- Ties the end of a robot arm's tube to the flat face of a joint. One design serves all four tube ends.
- Datum: tube axis, at the joint's face.
- Joint face: M4 threads at (±16, ±10), and two 4 mm dowel holes, 6 mm deep, at (±19, 0).
- Tube: 60 mm outside, bored to 56 mm for 31 mm; it starts 5 mm from the face. It has four 3.4 mm holes at 90 degrees and one 3 mm dowel hole midway between two of them, all 12 mm from its end. Some tubes are fitted a quarter turn round.
- A 20 mm actuator passes through the middle at one end.
- Load: up to 54 N m of bending, in the plane of the 32 mm spacing.
- The arm must come back to its position after a tube is changed.
- 40 a year.

Bending should pass from tube to plug through a close fit, and the tube's screws should only keep it in place. So the plug is a 5 mm flange with a spigot 30 mm long, turned from aluminium 6061. The spigot is 55.96 mm across, 0.04 mm under the tube's bore.

Its inside is 48 mm, which leaves room for the M4 heads: they reach out to 22.4 mm radius, inside the 24 mm wall. At the flange the spigot sees 54,000 / 7,890 = 7 MPa. The worst M4 screw pulls with 54,000 x 16 / 1,024 = 844 N.

The wall is 4 mm, enough for M3 threads from outside. There are four of these, and four reamed dowel holes between them, although each tube end uses only one dowel. That lets the same plug fit any end at any quarter turn. Two 4 mm dowels, pressed into the flange, fix its angle on the joint. The 22 mm centre hole passes the actuator.

The part in CadQuery (millimetres):

```python
"""Tube plug."""

import cadquery as cq

CLEAR = {3: 3.4, 4: 4.5, 5: 5.5, 6: 6.6, 8: 9, 10: 11}
DOWEL_HOLE = {d: round(d - 0.03, 2) for d in (3, 4, 5)}  # reamed tight
LEAD = 0.5  # chamfer on the flange's rim and the bore's mouth

TUBE_D = 60
TUBE_SCREW = 12
TUBE_SEAT, SPIGOT_L, SPIGOT_PLAY, TUBE_PIN_TURN = 56, 30, 0.04, 45  # the bored ends carry the bending, and a radial dowel clocks each
PLUG_T, PLUG_DOWELS, PLUG_WAY = 5, [(-19, 0), (19, 0)], 22
PLUG_SCREWS = [(x, y) for x in (-16, 16) for y in (-10, 10)]


def cross_drill(d, angle):
    """A radial drill right across the spigot, turned about z from the x axis."""
    return (
        cq.Workplane("YZ", origin=(0, 0, PLUG_T + TUBE_SCREW))
        .circle(d / 2)
        .extrude(TUBE_D / 2, both=True)
        .rotate((0, 0, 0), (0, 0, 1), angle)
    )


spigot, end = TUBE_SEAT - SPIGOT_PLAY, PLUG_T + SPIGOT_L
part = (
    cq.Workplane("XZ")
    .polyline([
        (PLUG_WAY / 2, 0),
        (TUBE_D / 2 - LEAD, 0),
        (TUBE_D / 2, LEAD),
        (TUBE_D / 2, PLUG_T),
        (spigot / 2, PLUG_T),
        (spigot / 2, end - 1),
        (spigot / 2 - 1, end),
        (48 / 2 + LEAD, end),
        (48 / 2, end - LEAD),
        (48 / 2, PLUG_T),
        (PLUG_WAY / 2, PLUG_T),
    ])
    .close()
    .revolve(360, (0, 0), (0, 1))
)

part = part.cut(cq.Workplane("XY").pushPoints(PLUG_SCREWS).circle(CLEAR[4] / 2).extrude(PLUG_T))
part = part.cut(cq.Workplane("XY").pushPoints(PLUG_DOWELS).circle(DOWEL_HOLE[4] / 2).extrude(PLUG_T))
for angle in (0, 90):
    part = part.cut(cross_drill(3, angle))
    part = part.cut(cross_drill(DOWEL_HOLE[3], angle + TUBE_PIN_TURN))  # four, so that one plug suits every end

result = part
```
